On a loudspeaker's aluminium coil tube, two solder joints connect the fine winding wire to flexible leads. They must not touch the metal. The same place carries the inner edge of the cloth suspension.

Requirements, with depths from this part's front edge, nearest the cone:
- Tube 20.1 mm outside, with a 0.4 mm open seam that must not be bridged by metal.
- Joints 1.2 mm deep, on leads 0.6 mm thick, at up to 18 V.
- Suspension glued on from 2 to 3 mm deep, 20.4 mm inside, pulling with up to 14 N along the axis.
- Room: the cone's neck ends 0.18 mm in front, and air holes begin 4.25 mm deep.
- It moves with the coil, so it must be very light. The winding nearby may reach 155 °C.
- 30,000 a year.

Aramid paper insulates 18 V easily, weighs almost nothing and takes glue on both faces. A strip 0.1 mm thick is die cut and wrapped round the tube on a thin film of glue, which brings it to 20.36 mm outside and leaves a glue film under the suspension.

It is 4 mm long. That covers the joints and the suspension's edge, and stops 0.25 mm short of the air holes. The suspension's pull spreads over a band 1 mm wide: 14 / (π × 20.4 × 1) = 0.2 MPa.

The strip's ends stop 0.4 mm apart, over the tube's own seam, so there is no lap to make the suspension sit out of round. Plain paper would not stand the heat. It lasts up to about 105 °C, and the aluminium tube brings the strip, 3.1 mm from the winding, close to the winding's 155 °C. Aramid paper is good for over 200 °C. The glue on both its faces must stand the winding's heat too, so it is an epoxy made for voice coils. Ageing of the paper beside a hot winding is still to be tested.

CAD program (CadQuery, mm):

```python
"""Coil collar. Aramid paper that keeps the winding's ends and their joints off the former.

The front edge, nearest the cone, is at z = 13.5; depths from it run along +z.
"""

import cadquery as cq

GLUE = 0.03
FORMER_R = 10.05
SEAM = 0.4
PAPER_T, PAPER_Z0, PAPER_Z1 = 0.1, 13.5, 17.5
PAPER_R = FORMER_R + GLUE + PAPER_T

height = PAPER_Z1 - PAPER_Z0

seam = (
    cq.Workplane("XY", origin=(0, 0, PAPER_Z0))
    .box(SEAM, 2 * PAPER_R, height, centered=(True, False, False))
)

result = (
    cq.Workplane("XY", origin=(0, 0, PAPER_Z0))
    .circle(PAPER_R)
    .circle(PAPER_R - PAPER_T)
    .extrude(height)
    .cut(seam)
)
```
